A lifting mast needs a small roller to take side thrust of 1.9 kN, held inside the hollow axle of a larger roller. The hollow is 35 in diameter with its floor at z = 0 and its rim at z = 28; the track that the small roller runs on is at z = 30. The roller is 24 in diameter, 11.8 wide, with a 12 mm bore, and turns on a hardened pin of 12 x 30. Shims of 0 to 2.5 under the holder, 1 as a rule, set 0.3 of play to the track. A 4 mm spring pin, standing 7 above the floor and 10 off centre across the track, must keep the roller in line with the track. Make 2400 a year.

The holder is a plug turned from S355 bar, 34.95 in diameter, so it slides into the hollow and, until the spring pin is in, can be lifted out for shimming. With 1 mm of shims and 0.3 of play, the roller's axle must sit 30 - 0.3 - 12 - 1 = 16.7 above the plug's foot.

I ream a 12 mm hole right across at that height and mill a 12.2 slot for the roller, with 0.7 free beneath it. The pin is shorter than the plug is wide, and the hollow's wall shuts it in, so it needs no clip. Each cheek bears on about 9 mm of pin, which gives 9 MPa. The plug is 26.5 high and lets the roller stand 2.2 proud. A blind 4 mm hole, 7.5 deep, takes the spring pin and stops short of the axle's bore. The pin is about 4.5 across before it is driven, so it grips the plug too: choose the shims with the plug tried in without the pin, then drive the pin and press the plug home over it.

The model, in build123d:

```python
"""Roller cradle. Holds the side roller, which takes the side thrust on the rail's web. The stub, which is the larger roller's hollow axle, shuts its axle in, and a pin keeps it along the rail, whose web is the track. Its origin lies on its foot, which the usual shims hold 1 above the hollow's floor."""

import math
from build123d import *

RAIL_WALL = 15
OUTER_X = 371
INNER_X = 323
ROLLER_SPACE = OUTER_X - RAIL_WALL - INNER_X
STUB_BORE = 35
STUB_FLOOR = 3
SIDE_ROLLER = (12, 24, 11.8)
SIDE_PLAY, ROLLER_SHIM = 0.3, 1  # 0 to 2.5 of shims under each cradle set its side roller short of the rail's web, once, as the mast is built
CRADLE_D, CRADLE_HIGH, CRADLE_SLOT, CRADLE_PIN, CRADLE_PIN_X = STUB_BORE - 0.05, 26.5, 12.2, (4, 10), 10
CRADLE_AXLE = ROLLER_SPACE - SIDE_PLAY - SIDE_ROLLER[1] / 2 - ROLLER_SHIM - STUB_FLOOR
CRADLE_FLOOR = CRADLE_AXLE - SIDE_ROLLER[1] / 2 - 0.7
UP = (0, 0, 1)
LEFT = (1, 0, 0)
STANDING = (Align.CENTER, Align.CENTER, Align.MIN)


def tan(angle):
    return math.tan(math.radians(angle))


def on(point, way):
    """A place at a point with its z along a way, and its x level."""
    way = Vector(way).normalized()
    level = Vector(UP).cross(way)
    return Plane(origin=point, x_dir=level if level.length > 1e-6 else LEFT, z_dir=way).location


def block(x, y, z, mode=Mode.ADD):
    """A box between two values on each axis."""
    with Locations((sum(x) / 2, sum(y) / 2, sum(z) / 2)):
        Box(abs(x[1] - x[0]), abs(y[1] - y[0]), abs(z[1] - z[0]), mode=mode)


def boss(d, points, way, long, mode=Mode.ADD):
    with Locations(*[on(p, way) for p in points]):
        Cylinder(d / 2, long, align=STANDING, mode=mode)


def holes(d, points, way, deep):
    boss(d, points, way, deep, Mode.SUBTRACT)


def drilled(d, points, way, deep):
    """Blind holes that end in the drill's point."""
    holes(d, points, way, deep)
    with Locations(*[on(Vector(p) + Vector(way) * deep, way) for p in points]):
        Cone(d / 2, 0, d / 2 / tan(59), align=STANDING, mode=Mode.SUBTRACT)


def outline(points, plane=Plane.XY):
    """A sketch through corners (u, v) or (u, v, radius)."""
    with BuildSketch(plane) as sketch:
        corners = [p[:2] for p in points]
        turning = sum(a[0] * b[1] - a[1] * b[0] for a, b in zip(corners, corners[1:] + corners[:1]))
        Polygon(*(corners if turning > 0 else corners[::-1]), align=None)
        for u, v, radius in (p for p in points if len(p) > 2):
            fillet(sketch.vertices().sort_by_distance((u, v, 0))[0], radius)
    return sketch.sketch


def turned(profile):
    """Revolves (radius, z) about z."""
    revolve(outline(profile, Plane.XZ), Axis.Z)


r = CRADLE_D / 2
with BuildPart() as cradle:
    turned([(0, 0), (r - 1, 0), (r, 1), (r, CRADLE_HIGH), (0, CRADLE_HIGH)])
    holes(SIDE_ROLLER[0], [(-r, 0, CRADLE_AXLE)], LEFT, CRADLE_D)
    block((-CRADLE_SLOT / 2, CRADLE_SLOT / 2), (-r, r), (CRADLE_FLOOR, CRADLE_HIGH), Mode.SUBTRACT)
    drilled(CRADLE_PIN[0], [(CRADLE_PIN_X, 0, 0)], UP, CRADLE_PIN[1] - STUB_FLOOR + 0.5)

result = cradle.part
```
